A leak sensor's alarm box needs a floor that closes it and fixes it to a panel with four M4 countersunk screws, heads 7.5 mm across, at (±18.5, ±49.5) from the centre of the cover's rim. The cover's rim is 55×86 mm outside and 51×82 mm inside; its four 4.4 mm bosses end 13.5 mm above the rim at (±18, ±34), each to receive 6 mm of a 2.2×8 mm screw with a 4.2 mm head, and a board whose ends lie at y = ±29 hangs level with the boss ends. Leads at either end may pull with 30 N, 10.5 mm above the rim; the space is 65×170 mm and 8 mm deep below the rim, the housing must be V-0, and 5,000 are made a year.

I mould this in V-0 ABS with every feature along one axis, so the tool simply opens and shuts. The plate is 3 mm thick: an 8 mm countersink for the 7.5 mm head takes 1.85 mm and leaves 1.15 mm under it. Flanges run 13 mm past the cover at each end, narrowing from 56 to 46 mm, with a 15 × 3.5 mm slot between each pair of holes. A 30 N pull acts 13.5 mm above the panel, so it lifts one end by only 30 × 13.5/99, about 4 N.

A lip 1.5 mm high locates the cover with 0.25 mm of play a side. Four hollow towers rise to the bosses. Their 5 mm bores admit the screw heads from below and end in a 2 mm floor, so an 8 mm screw puts 6 mm into the boss. At 7.8 mm across the top, they clear the board's ends by 1.1 mm.

The part in CadQuery (millimetres):

```python
"""Base, underside at z = 0; the cover's rim rests at z = BASE_T."""

import cadquery as cq

BOX_W, BOX_L, COVER_H, WALL = 55, 86, 22, 2
CORNER_R = 4
ROOT_R = 0.5
DRAFT = 1
CASE_SCREWS = [(x, y) for x in (-18, 18) for y in (-34, 34)]
BOSS_H = 6.5
BASE_W, BASE_T, BASE_R, BASE_EDGE_R, BASE_DRAFT = 56, 3, 3, 0.6, 2
FLANGE_L, FLANGE_TIP_W = 13, 46
MOUNT_X, MOUNT_Y, MOUNT_D, MOUNT_SINK_D = 37, 99, 4.3, 8  # for M4 countersunk screws, DIN 965
SLOT_L, SLOT_W = 15, 3.5
LIP_T, LIP_H, LIP_PLAY = 1.4, 1.5, 0.25  # locates the cover
TOWER_D, TOWER_BORE, TOWER_FLOOR, CASE_CLEAR_D = 7.8, 5, 2, 2.6  # hollow towers carry the case screws up to the bosses
BOSS_Z = BASE_T + COVER_H - WALL - BOSS_H


def case_screw_pins(top, d, depth):
    """Round pins at the case screws, widening downwards from their top."""
    plane = cq.Plane(origin=(0, 0, top), xDir=(1, 0, 0), normal=(0, 0, -1))
    return cq.Workplane(plane).pushPoints(CASE_SCREWS).circle(d / 2).extrude(depth, taper=-DRAFT)


def case_screw_holes():
    """From under the base, up its towers."""
    seat = BOSS_Z - TOWER_FLOOR
    return case_screw_pins(seat, TOWER_BORE, seat).union(case_screw_pins(BOSS_Z, CASE_CLEAR_D, TOWER_FLOOR))


half = [(BASE_W / 2, BOX_L / 2), (FLANGE_TIP_W / 2, BOX_L / 2 + FLANGE_L)]
half += [(-x, y) for x, y in reversed(half)]
points = half + [(-x, -y) for x, y in half]
outline = cq.Sketch().polygon(points + points[:1]).vertices().fillet(BASE_R)
base = (
    cq.Workplane("XY")
    .placeSketch(outline)
    .extrude(BASE_T, taper=BASE_DRAFT)
    .faces(">Z")
    .edges()
    .fillet(BASE_EDGE_R)
)

top, inset = cq.Workplane("XY", origin=(0, 0, BASE_T)), 2 * (WALL + LIP_PLAY)
lip_outer = cq.Sketch().rect(BOX_W - inset, BOX_L - inset).vertices().fillet(CORNER_R - WALL)
lip_inner = (
    cq.Sketch()
    .rect(BOX_W - inset - 2 * LIP_T, BOX_L - inset - 2 * LIP_T)
    .vertices()
    .fillet(CORNER_R - WALL - LIP_T)
)
base = base.union(top.placeSketch(lip_outer).extrude(LIP_H, taper=BASE_DRAFT))
base = base.cut(top.placeSketch(lip_inner).extrude(LIP_H, taper=-BASE_DRAFT))

base = base.union(case_screw_pins(BOSS_Z, TOWER_D, BOSS_Z - BASE_T))
# the floor inside the lip is the larger of the two faces at this height
base = base.faces("|Z").faces(">Z[1]").sort(lambda f: f.Area())[-1].edges().fillet(ROOT_R / 2)

slots = (
    cq.Workplane("XY")
    .pushPoints([(0, -MOUNT_Y / 2), (0, MOUNT_Y / 2)])
    .slot2D(SLOT_L, SLOT_W)
    .extrude(BASE_T, taper=-BASE_DRAFT)
)
base = base.cut(slots)
base = (
    base.copyWorkplane(top)
    .rarray(MOUNT_X, MOUNT_Y, 2, 2)
    .cskHole(MOUNT_D, MOUNT_SINK_D, 90)
)
base = base.cut(case_screw_holes())

result = base
```
